Design a flat screwdriver that folds into a handle's tail, for screws with 1 mm slots and up to 0.5 N m.

Datum: its pivot, pin 4.96; x to the tip; the lock lies on -y when the tool is open.
- Its layer is 1.8 mm thick, between bronze separators.
- Open, a lock tooth enters from -y: 2.3 wide at its tip, 5.3 from the pivot, flanks widening 6° a side. It carries 350 N.
- While the tool swings, the tooth rides on the tang, 6.3 from the pivot at most.
- Shut, the same tooth presses from +y, about 5 from the pivot, and must push the tool against a 2 mm dowel at (16.5, 4.2).
- With the lock lifted, a lip at (4, -8.5) should stop the tool 3.5° past straight. With the tooth home, the lip reaches up to y = -5.7 and the lock's end stands at x = 4.44.
- Folded neighbours: x up to 51, y down to -9, and y below a line from (31, 6) to (44, 2). A second 2 mm dowel at (7.6, 4.3) and the lock spring's coil, 4.4 across at (11.5, 5.5), both come down to y = 3.3.
- The handle ends at x = 7.7.

Outdoor use, 50,000 a year.

A flat tool in a 1.8 mm layer is simplest as a blank: 420 stainless strip, punched, hardened to 52 HRC, then ground at the tip.

The tip is 4 mm wide and 0.8 thick, to enter a 1 mm slot. At 0.5 N m it twists to 500 / (0.29 x 4 x 0.8²) = 670 MPa, which this steel bears but with little to spare. Both sides are ground at 9°, so the section reaches its full 1.8 mm about 3 mm back.

The shaft is about 6 mm wide and the tip lies at x = 41.4. That leaves 34 mm outside the handle.

The tang is round where the tooth rides. Its notch has the tooth's own 6° flanks and a floor at 5.0 mm, so the tooth wedges before it bottoms. On the opposite side a flat and a slope let the tooth press the shut tool onto the dowel, which meets the edge at y = 3.2. A shoulder at x = 4.45 meets the lip. As drawn, it also stands only 0.01 from the lock's end when the tooth is home. Punching doesn't hold that, so on some tools the lock would jam against the shoulder before the tooth wedges. The shoulder must lean back, from x = 4.45 at its corner (y = -8.4) to 4.9 at y = -5.2, and the corner's radius must go from 0.4 to 0.3. That leaves the lock's end 0.14 and still stops the tool at 3.5°.

The part in OpenSCAD (millimetres):

```openscad
// Driver.

$fn = 96;

TOOL_T = 1.8;
EYE_D = 5;
DOWEL_D = 2;
REST = [77.5, -4.2];  // the dowel, measured from the handle's far pivot, 94 away; from this tool's pivot, when shut, it is at (16.5, 4.2)
RIDE_R = 6.3;
// tooth and notch have the same flanks, and wedge before the tooth bottoms
TOOTH_TIP = 5.3;
TOOTH_HALF = 1.15;
TOOTH_TAPER = 6;
// a point of the notch's wall, so far from the tail pivot
function flank(side, depth) = [side * (TOOTH_HALF + (depth - TOOTH_TIP) * tan(TOOTH_TAPER)), -depth];
FLAT = 5;
KICK = -REST[1] - DOWEL_D / 2;
SHOULDER_X = 4.45;
SHOULDER_Y = -8.4;
TAIL_TANG = [
    [6, KICK, 1], [3, FLAT, 1], [-1, FLAT, 1], [-2.7, 5.7, 0.5], [-6.2, 3.7, 5.8], [-RIDE_R, -5.1, 6.15],
    flank(-1, 6.15), flank(-1, FLAT), flank(1, FLAT), flank(1, 6),
    [2.4, -6, 0.3], [3.2, -5.2, 0.3], [SHOULDER_X, -5.2, 0.3], [SHOULDER_X, SHOULDER_Y, 0.4], [7.5, SHOULDER_Y, 1.5]
];
DRIVER = concat(TAIL_TANG, [
    [12, -7.7, 2], [36.5, -7.7, 8], [41.4, -6.9], [41.4, -2.9], [33.3, -1, 10], [21, -1.5, 1], [18.8, KICK, 1]
]);
DRIVER_EDGE = [[41.4, -9], [41.4, 1]];
DRIVER_LAND = 0.8;
DRIVER_BEVEL = 9;

function xy(c) = [c[0], c[1]];
function unit(v) = v / norm(v);

// The points of an arc of radius r that rounds the corner p between its neighbours.
function fillet(before, p, after, r) =
    let (
        back = unit(before - p),
        ahead = unit(after - p),
        half = acos(back * ahead) / 2,
        inward = unit(back + ahead),
        centre = p + inward * r / sin(half),
        middle = atan2(-inward[1], -inward[0]),
        sweep = sign(cross(p - before, after - p)) * (180 - 2 * half),
        steps = ceil(abs(sweep) / 360 * $fn)
    )
    [for (k = [0:steps])
        let (a = middle + sweep * (k / steps - 0.5))
        centre + r * [cos(a), sin(a)]];

// A closed outline through [x, y] or [x, y, fillet radius] corners.
module outline(corners) {
    n = len(corners);
    polygon([
        for (i = [0:n - 1])
            let (c = corners[i], p = xy(c))
            each len(c) == 2
                ? [p]
                : fillet(xy(corners[(i + n - 1) % n]), p, xy(corners[(i + 1) % n]), c[2])
    ]);
}

// What the wheel takes off along a straight edge: the metal lies to its left and rises from z at angle (falls, if negative).
module bevel(edge, z, angle) {
    along = edge[1] - edge[0];
    slope = tan(angle);
    rise = angle > 0 ? 4 : -4;
    translate([edge[0][0], edge[0][1], z])
        rotate(atan2(along[1], along[0]))
            rotate([90, 0, 90])
                linear_extrude(norm(along))
                    polygon([[-1, -slope], [rise / slope, rise], [-1, rise]]);
}

// A flat piece with its pivot hole at the origin.
difference() {
    linear_extrude(TOOL_T)
        difference() {
            outline(DRIVER);
            circle(d = EYE_D);
        }

    for (side = [1, -1])
        bevel(DRIVER_EDGE, (TOOL_T + side * DRIVER_LAND) / 2, side * DRIVER_BEVEL);
}
```
